This carriage draws a sprung probe along. Origin: probe's centre line, plane of the guide shafts, carriage's rear face; y forward, mm.

- Runs on a hardened shaft, 4.97 in diameter, at x = -6. Front and rear faces, 33 apart, meet hard stops. Room: x -10.5 to 15.5, less a second such shaft at x = 11, which the anti-roll parts grip from above and below.
- Drive rod, 2 in diameter, at y = 29, z = 4.4, leaves towards -x; thrust 3 N, 25 N in a jam, at x = -16.
- Switch pin, 2 in diameter, at y = 10, z = 4.4, leaves towards +x.
- Anti-roll parts on M1.6 pairs, 4 apart about y = 4.5: a spring at x = 0, z = 7, and a plate at x = 6.2, z = -2.5, facing down.
- Probe's leaf, 8 wide, its end at y = 1, under z = -14: M1.6 at x = ±2, y = 3.
- Probe holder, 9 in diameter, axis z = -14, tail at y = 6. Its 1.6 mm safety screw at y = 30.5 has its head's underside at z = 0 and must land after 0.9.
- Probe's lead is tied down on the carriage's top at x = -3, y = 22.5.
- 2,000 a year.

The carriage must glide evenly on a hardened shaft, so I mill it from phosphor bronze and ream its own bore as the bearing.

The thrust acts 10 mm beside the shaft. Over a bore 33 mm long that can't wedge it. The bore touches only on two lands, 16 and 8 mm long; between them the body is cut away to a bridge 3 mm thick.

At the rear an arm reaches to x = 8 and carries the seats for the anti-roll spring and plate, and the switch pin. Below it, a foot 8 mm wide goes down to the probe's leaf. A 0.8 mm heel there gives the leaf an edge to butt on, which lines up the probe.

Two features guard that leaf. At the front, a lug with a 2.2 mm slot lies 0.9 mm under the safety screw's head. At the rear, the foot has a step 0.15 mm above the holder's tail. Pressed down, the probe rests on these two.

The part in OpenSCAD (millimetres):

```openscad
// Slide. Here the rear face is at y = -2, so the brief's y is 2 more than the program's.

$fn = 96;

DRIVE_Z = 19;
MAIN_X = -6;
SLIDE_REAR = -2;
SLIDE_FRONT = 31;
SLIDE_W = 8;
SLIDE_LOW = -4;
SLIDE_TOP = 7;
ARM_X = 8;
ARM_FRONT = 10.5;
ARM_TOP = 6.3;
ARM_R = 3.2;
RELIEF_Y = 18.5;
RELIEF_L = 9;
RELIEF_Z = 4;
TIE_X = -5.5;
TIE_Y = 20.5;
TIE_D = 3;
GUIDE_D = 5;
PIN_D = 2;
PIN_Z = 4.4;
LINK_Y = 27;
DOG_X = 1;
DOG_Y = 8;
PIN_SEAT = PIN_D + 0.02;  // room for retaining compound
LEAF_W = 8;
LEAF_HOLES = [-2, 2];
CLAMP_L = 4;
PINCH_Y = 2.5;
SUPPORT_X = 6.2;
// the skid spring butts on this and on the holder's shoulder, which sets the pickup in line
HEEL_L = 1;
HEEL_H = 0.8;
FOOT_Y = SLIDE_REAR + HEEL_L + CLAMP_L / 2;
SKID_LEAF_SPAN = 10;
HINGE_Y = FOOT_Y + SKID_LEAF_SPAN / 2;
HANGER_Y = 28.5;
HANGER_Z = 19;
HANGER_GAP = 0.9;
HANGER_SLOT = 2.2;
LUG_X = 3.5;
LUG_REAR = RELIEF_Y + RELIEF_L / 2;
LUG_TOP = HANGER_Z - HANGER_GAP - DRIVE_Z;
LUG_SLOT_Y = HANGER_Y - 1.6;
TAIL_GAP = 0.15;
ANVIL_Y = HINGE_Y + 0.5;
PICKUP_Z = 5;
HOLDER_D = 9;
THREAD_D = 1.6;
COARSE = 0.35;  // ISO metric pitch
LEAF_THREAD = 3.6;

sole = PICKUP_Z - DRIVE_Z;
eps = 0.01;

module block(x0, x1, y0, y1, z0, z1) {
    translate([x0, y0, z0]) cube([x1 - x0, y1 - y0, z1 - z0]);
}

// runs up from the origin and opens the face there
module hole(d, depth) {
    translate([0, 0, -eps]) cylinder(d = d, h = depth + eps);
}

module blind_thread() {
    hole(THREAD_D, LEAF_THREAD);
    hole(THREAD_D - COARSE, LEAF_THREAD + 3 * COARSE);
}

module slide_outline() {
    left = MAIN_X - SLIDE_W / 2;
    right = MAIN_X + SLIDE_W / 2;
    polygon(concat(
        [[left, SLIDE_REAR], [ARM_X, SLIDE_REAR], [ARM_X, ARM_FRONT]],
        [for (a = [270 : -3.75 : 180])
            [right + ARM_R + ARM_R * cos(a), ARM_FRONT + ARM_R + ARM_R * sin(a)]],
        [[right, LUG_REAR], [LUG_X, LUG_REAR], [LUG_X, SLIDE_FRONT], [left, SLIDE_FRONT]]
    ));
}

// foot for the skid spring
module foot() {
    heel_y = SLIDE_REAR + HEEL_L;
    clamp_y = FOOT_Y + CLAMP_L / 2;
    anvil_z = sole + HOLDER_D / 2 + TAIL_GAP;
    rotate([90, 0, 90])
        linear_extrude(LEAF_W, center = true)
            polygon([
                [SLIDE_REAR, sole - HEEL_H], [heel_y, sole - HEEL_H],
                [heel_y, sole], [clamp_y, sole],
                [clamp_y, anvil_z], [ANVIL_Y, anvil_z],
                [ANVIL_Y, SLIDE_LOW + eps], [SLIDE_REAR, SLIDE_LOW + eps]
            ]);
}

difference() {
    union() {
        translate([0, 0, SLIDE_LOW])
            linear_extrude(SLIDE_TOP - SLIDE_LOW) slide_outline();
        foot();
    }

    block(MAIN_X + SLIDE_W / 2, LUG_X + eps, RELIEF_Y, SLIDE_FRONT + eps, LUG_TOP, SLIDE_TOP + eps);

    // fork for the hanger screw
    translate([0, SLIDE_FRONT, SLIDE_LOW - eps])
        linear_extrude(-SLIDE_LOW + eps)
            offset(r = 1)
                square([HANGER_SLOT - 2, 2 * (SLIDE_FRONT - LUG_SLOT_Y) - 2], center = true);

    // seat of the support plate
    block(LEAF_W / 2, ARM_X + eps, SLIDE_REAR - eps, ARM_FRONT + eps, SLIDE_LOW - eps, -GUIDE_D / 2);

    // frees the pad spring
    block(CLAMP_L / 2, ARM_X + eps, SLIDE_REAR - eps, ARM_FRONT + eps, ARM_TOP, SLIDE_TOP + eps);

    block(MAIN_X - SLIDE_W, LUG_X + eps, RELIEF_Y - RELIEF_L / 2, LUG_REAR, SLIDE_LOW - eps, RELIEF_Z);

    translate([MAIN_X, SLIDE_FRONT, 0])
        rotate([90, 0, 0]) hole(GUIDE_D, SLIDE_FRONT - SLIDE_REAR + eps);

    translate([0, LINK_Y, PIN_Z])
        rotate([0, -90, 0]) hole(PIN_SEAT, 2 * SLIDE_W);

    // for the tie on the pickup lead
    translate([TIE_X, TIE_Y, SLIDE_TOP])
        rotate([180, 0, 0]) hole(TIE_D, SLIDE_TOP - RELIEF_Z + eps);

    translate([ARM_X, DOG_Y, PIN_Z])
        rotate([0, -90, 0]) hole(PIN_SEAT, ARM_X - DOG_X + 1);

    for (p = LEAF_HOLES) {
        translate([0, PINCH_Y + p, SLIDE_TOP]) rotate([180, 0, 0]) blind_thread();
        translate([SUPPORT_X, PINCH_Y + p, -GUIDE_D / 2]) blind_thread();
        translate([p, FOOT_Y, sole]) blind_thread();
    }
}
```
